- Closes the root of a drone's left wing panel and holds everything that meets the body there.
- Datum: the spar's axis in the root face; distances run aft along the chord. All sockets point along the spar, swept 18.5°.
- Skins: root chord 385 mm, 12% thick. The bonding face lies 0.68 mm under the surface.
- At 0: spar tube, 25 mm outside, starting 5 mm in; a 22 mm joiner slides through into it.
- At -36 and +40: plugs 9 mm wide and 20 mm high. Each meets a socket of the body that floats in a soft mount of 15 x 26 mm; as they are skewed, the front edges of socket and mount reach 1.4 mm past the root face, and need room in the rib.
- At 80: the body's tongue, 18 x 4.2 mm and 13 mm long, locked by an M4 x 10 screw from above.
- At 130: a 6 mm locating pin, half of its 20 mm in the rib, the rest in a 6.2 mm hole in the body.
- Loads: 3.6 N m of twist between spar and pin; 26 N pulling the panel off at launch.
- Panels are fitted and removed daily, outdoors. 200 a year.

Five skewed sockets in a thin aerofoil, with a screw's hole from above, would need a mould with a slide. At 200 a year I print the rib in PA12 powder instead.

It is 12 mm deep, with a 1.5 mm face and rim. Material stays solid round the spar, plugs, tongue and pin, and in the thin tail. The pin's load is small, 3.6 N m / (0.13 m x cos 18.5°) = 29 N, so fit matters more than strength.

The spar's bore is 25.2 mm but narrows to 22.3 mm over the first 5 mm. The spar therefore has a stop, and the joiner still passes.

The tongue's slot is 18.6 x 4.65 mm, with a flared mouth, because a person holding a long panel cannot aim to a tenth of a millimetre. The lock screw's head sits in an 8 mm counterbore, with 5.8 mm of nylon between it and the slot to clamp on. The pin's hole is 7.2 mm. With a close hole of 6.1 mm, straight from the printer, the pin could miss its mate: powder holds the 130 mm from the spar only to about 0.4 mm, and the body's hole gives the pin 0.1 mm each way. The spar's own glue gap adds 0.1 mm. So the pin is set in thickened epoxy once the spar is glued in, by a jig with a 22 mm rod in the spar tube that holds the pin 130 mm aft. The rod alone would let the jig swing, and the pin sets the panel's angle. The jig therefore has a tongue too, with a flat top 2.15 mm above the rod's axis, which the lock screw draws up against the slot's roof. The 0.6 mm round the pin takes up the 0.4 + 0.1 = 0.5 mm, and still leaves √(0.6² - 0.5²) = 0.33 mm up and down. I ask the body's designer to bond the joiner by a matching jig, with a 6 mm pin in the body's hole, so that both sides stand at 130 mm.

The model, in FreeCAD:

```python
"""Left root rib."""

import math
import FreeCAD as App
import Part
from FreeCAD import Vector

SWEEP = 18.5
PANEL, ROOT_CHORD, TIP_CHORD, SPAR_AT = 1318, 385, 200, 0.3
THICKNESS, ROOT_CAMBER, TIP_CAMBER, REFLEX = 0.12, 0.02, 0.002, 0.018  # of the chord; the reflex holds the nose up, and less camber at the tip is the washout
KNEE, LAND = 0.74, 0.98  # the section runs straight from the knee to the land, where the two skins are bonded flat
SKIN = 0.48
BOND = 0.2
FILL = SKIN + BOND  # all that is bonded inside the skins lies this far under the surface
CORE_TO = 0.88
TAIL_BAND = 0.85
RIB_DEEP, RIB_WALL = 12, 1.5
JOINER_D = 22
SPAR_D = 25
SPAR_FROM = 5
LEAD_WAYS = (-36, 40)  # the two plugs, from the spar
PLUG_W = 9
PLUG_H = 20
FLOAT_WALL = 3
LOCK_Y = 80
LOCK_X = 5.5
TONGUE_W = 18
TONGUE_H = 4.2
LOCK_SEAT = 8
LEAD_IN = 2
PIN_Y, PIN_D, PIN_LONG = 130, 6, 20
PIN_GLUE = 0.6  # epoxy all round the pin, which a jig sets true to the spar tube and the tongue's slot
X, Y, Z = Vector(1, 0, 0), Vector(0, 1, 0), Vector(0, 0, 1)


def tan(degrees):
    return math.tan(math.radians(degrees))


def rod(place, d, z0, z1):
    return Part.makeCylinder(d / 2, z1 - z0, Vector(0, 0, z0)).transformed(place.toMatrix())


def block(place, x0, x1, y0, y1, z0, z1):
    return Part.makeBox(x1 - x0, y1 - y0, z1 - z0, Vector(x0, y0, z0)).transformed(place.toMatrix())


def funnel(place, w, h, lead, z, toward):
    """The lead-in of a square mouth at z, which widens toward one end of the z axis."""
    mouths = []
    for at, grow in ((z - toward * lead, 0), (z + toward * lead, 2 * lead)):
        corners = [Vector(i * (w / 2 + grow), j * (h / 2 + grow), at) for i, j in ((-1, -1), (1, -1), (1, 1), (-1, 1))]
        mouths.append(Part.makePolygon(corners + corners[:1]))
    return Part.makeLoft(mouths, True, True).transformed(place.toMatrix())


def facing(point, way, x_dir):
    """A place whose z points that way."""
    return App.Placement(point, App.Rotation(x_dir, way.cross(x_dir), way, "ZXY"))


def chord(x):
    return ROOT_CHORD + (TIP_CHORD - ROOT_CHORD) * x / PANEL


def chord_y(x, u):
    return x * tan(SWEEP) + (u - SPAR_AT) * chord(x)


def ordinate(u, side, camber, length):
    """Height of the upper (1) or lower (-1) surface: NACA thickness on a reflexed mean line."""
    v = min(u, KNEE)
    half = 5 * THICKNESS * (0.2969 * math.sqrt(v) - 0.126 * v - 0.3516 * v**2 + 0.2843 * v**3 - 0.1036 * v**4)
    t = v / KNEE
    mean = camber * 27 / 4 * t * (1 - t) ** 2 - REFLEX * t * t * (3 - 2 * t)
    return length * (mean + side * half) * max(LAND - u, 0) / (LAND - v) + side * SKIN * t


def foil(x, u, side, inset=0):
    """The point at span x and at u of the chord, inset under the surface."""
    ends = []
    for at, camber in ((0, ROOT_CAMBER), (PANEL, TIP_CAMBER)):
        def on(v):
            return Vector(at, chord_y(at, v), ordinate(v, side, camber, chord(at)))

        if u >= KNEE:
            inward = Z * -side
        elif u:
            along = on(u + 1e-5) - on(u - 1e-5)
            along.normalize()
            inward = along.cross(X) * side
        else:
            inward = Y
        ends.append(on(u) + inward * inset)
    return ends[0] + (ends[1] - ends[0]) * (x / PANEL)


def foil_edges(x, side, inset, to):
    steps = [math.sqrt(KNEE) * k / 14 for k in range(15)]
    points = [foil(x, t * t, side, inset) for t in steps[:-1]] + [foil(x, KNEE, side, inset)]
    curve = Part.BSplineCurve()
    curve.interpolate(Points=points, Parameters=steps)
    return [curve.toShape(), Part.makeLine(points[-1], foil(x, to, side, inset))]


def foil_outline(x, inset, to):
    upper = foil_edges(x, 1, inset, to)
    lower = foil_edges(x, -1, inset, to)
    tail = Part.makeLine(foil(x, to, 1, inset), foil(x, to, -1, inset))
    return Part.Wire([*upper, tail, *reversed(lower)])


def wing_body(inset, x0=0, x1=PANEL, to=CORE_TO):
    return Part.makeLoft([foil_outline(x, inset, to) for x in (x0, x1)], True, True)


SPAR_WAY = Vector(math.cos(math.radians(SWEEP)), math.sin(math.radians(SWEEP)), 0)


def along_spar(y=0):
    """A place on the root face, y behind the spar, whose z runs outward beside it."""
    return facing(Vector(0, y, 0), SPAR_WAY, Z.cross(SPAR_WAY))


def root_bosses():
    """Solid lands of the wing joint, round the spar, plugs, lock and pin."""
    bosses = []
    for y, w in ((0, SPAR_D + 6), (LOCK_Y, TONGUE_W + 8), (PIN_Y, PIN_D + 7)):
        bosses.append(block(along_spar(y), -w / 2, w / 2, -40, 40, -60, 40))
    for y in LEAD_WAYS:
        bosses.append(block(along_spar(y), -PLUG_W / 2 - FLOAT_WALL - 2, PLUG_W / 2 + FLOAT_WALL + 2, -PLUG_H / 2 - FLOAT_WALL - 2, PLUG_H / 2 + FLOAT_WALL + 2, -60, 40))
    return bosses


def plug_ways(room, to, start=-50):
    return [block(along_spar(y), -PLUG_W / 2 - room, PLUG_W / 2 + room, -PLUG_H / 2 - room, PLUG_H / 2 + room, start, to) for y in LEAD_WAYS]


LOCK = App.Placement(Vector(LOCK_X, LOCK_Y + LOCK_X * tan(SWEEP), 0), App.Rotation())


def make_left_root_rib():
    rib = wing_body(FILL, 0, RIB_DEEP)
    pocket = wing_body(FILL + RIB_WALL, RIB_WALL, RIB_DEEP + 1, TAIL_BAND)
    for boss in root_bosses():
        pocket = pocket.cut(boss)
    cuts = [
        pocket,
        rod(along_spar(), JOINER_D + 0.3, -20, 30),
        rod(along_spar(), SPAR_D + BOND, SPAR_FROM, 30),
        rod(along_spar(PIN_Y), PIN_D + 2 * PIN_GLUE, -20, PIN_LONG / 2),
        block(along_spar(LOCK_Y), -TONGUE_W / 2 - 0.3, TONGUE_W / 2 + 0.3, -TONGUE_H / 2 - 0.4, TONGUE_H / 2 + 0.05, -20, 30),
        funnel(facing(Vector(0, LOCK_Y, -0.2), X, Y), TONGUE_W + 1, TONGUE_H + 0.4, LEAD_IN * 0.75, 0, -1),
        rod(LOCK, 4.5, 0, 40),
        rod(LOCK, 8, LOCK_SEAT, 40),
        *plug_ways(0.1, 30),
        *plug_ways(FLOAT_WALL + 0.4, 0),
    ]
    for tool in cuts:
        rib = rib.cut(tool)
    return rib.removeSplitter()


result = make_left_root_rib()
Part.show(result)
```
